Inside the right hip box of a standing display figure, one part must tie leg, chest and rear support post together, so that the plastic box carries nothing. One is needed.

Datum: middle of the box's underside, x to the figure's left, y to the rear, z up.
- Room inside the box: x ±59, y −57 to 57, z 3 to 209.
- Leg: a 20 mm tube crosses z 0 at x −13, y −10, leaning 20° fore and aft. Its 32 mm steel sleeve is welded on above the floor. Four 4.2 mm screws, 50 mm (x) by 62 mm (y) apart about the same point, go down through the box floor.
- Chest: a spacer rests at z 208, with two M8 bolts at x ±18, y 24.5.
- Post: a spacer bears at y 57, with two M8 bolts at x ±18, z 100.
- Posing load at z 208: 230 N fore and aft, and 17 N m.

Three faces have to be joined: floor, back and roof of the box. A strip bent twice into a C reaches all three in one piece. It is 4 mm S235, laser-cut with its holes, bent to a 4 mm inside radius, and painted once the leg's sleeve is welded on.

The strip is 92 mm wide, which leaves 5.75 mm of steel outside the outermost leg screws. The lower leg of the C lies on the box floor, the web against the back wall. The upper leg ends at z 208, 1 mm under the roof, so the spacer meets steel and not plastic.

The leaning tube needs a slot: 27 × 21.5 mm leaves about 0.3 mm at its tightest end, at the top of the lower leg.

The web is weakest at the post's two 9 mm holes. There the load gives 17 + 230 × 0.108 = 42 N m on 74 × 4 mm, or 213 MPa. That is under the yield of 235, with little in hand.

CAD program (CadQuery, mm):

```python
"""Right hip bracket."""

import cadquery as cq

wall = 3
bracket_t = 4
bracket_r = 4
m4_clear = 4.5
m8_clear = 9
chest_back = 56
box_d = 120
box_h = 212
hip_y = 16
leg_flange_holes = (50, 62)
leg_core_d = 20
leg_out, leg_y = 13, -10  # in the hip box
bracket_w = 92
tube = 25
frame_y = chest_back - wall - tube / 2
spacer_bolts = (-18, 18)
frame_gap = 1
post_z = 100
SIDE = {"left": 1, "right": -1}


def square(w, h=None):
    return [(x * w / 2, y * (h or w) / 2) for x in (-1, 1) for y in (-1, 1)]


def leg_holes(side):
    """Where a leg meets its bracket: the way for the core, and the flange's screws."""
    return (
        cq.Workplane("XY", origin=(SIDE[side] * leg_out, leg_y, 0))
        .slot2D(27, leg_core_d + 1.5, 90)
        .pushPoints(square(*leg_flange_holes))
        .circle(m4_clear / 2)
        .extrude(wall + bracket_t)
    )


hip_back, hip_top = box_d / 2 - wall, box_h - wall - frame_gap
hip_bracket_outline = [
    (-55, wall),
    (hip_back, wall),
    (hip_back, hip_top),
    (12, hip_top),
    (12, hip_top - bracket_t),
    (hip_back - bracket_t, hip_top - bracket_t),
    (hip_back - bracket_t, wall + bracket_t),
    (-55, wall + bracket_t),
]
side = "right"

# the bent strip, its bends rounded inside and outside
bracket = (
    cq.Workplane("YZ")
    .polyline(hip_bracket_outline)
    .close()
    .extrude(bracket_w / 2, both=True)
)
bracket = bracket.edges("|X").edges(">>Y[-2]").fillet(bracket_r)
bracket = bracket.edges("|X").edges(">Y").fillet(bracket_r + bracket_t)

# spacer bolts, through the top and through the back
bolt_points = [(x, 0) for x in spacer_bolts]
top_bolts = (
    cq.Workplane("XY", origin=(0, frame_y - hip_y, hip_top))
    .pushPoints(bolt_points)
    .circle(m8_clear / 2)
    .extrude(-(bracket_t + 1))
)
back_bolts = (
    cq.Workplane("XZ", origin=(0, hip_back, post_z))
    .pushPoints(bolt_points)
    .circle(m8_clear / 2)
    .extrude(bracket_t + 1)
)

result = bracket.cut(leg_holes(side)).cut(top_bolts).cut(back_bolts)
```
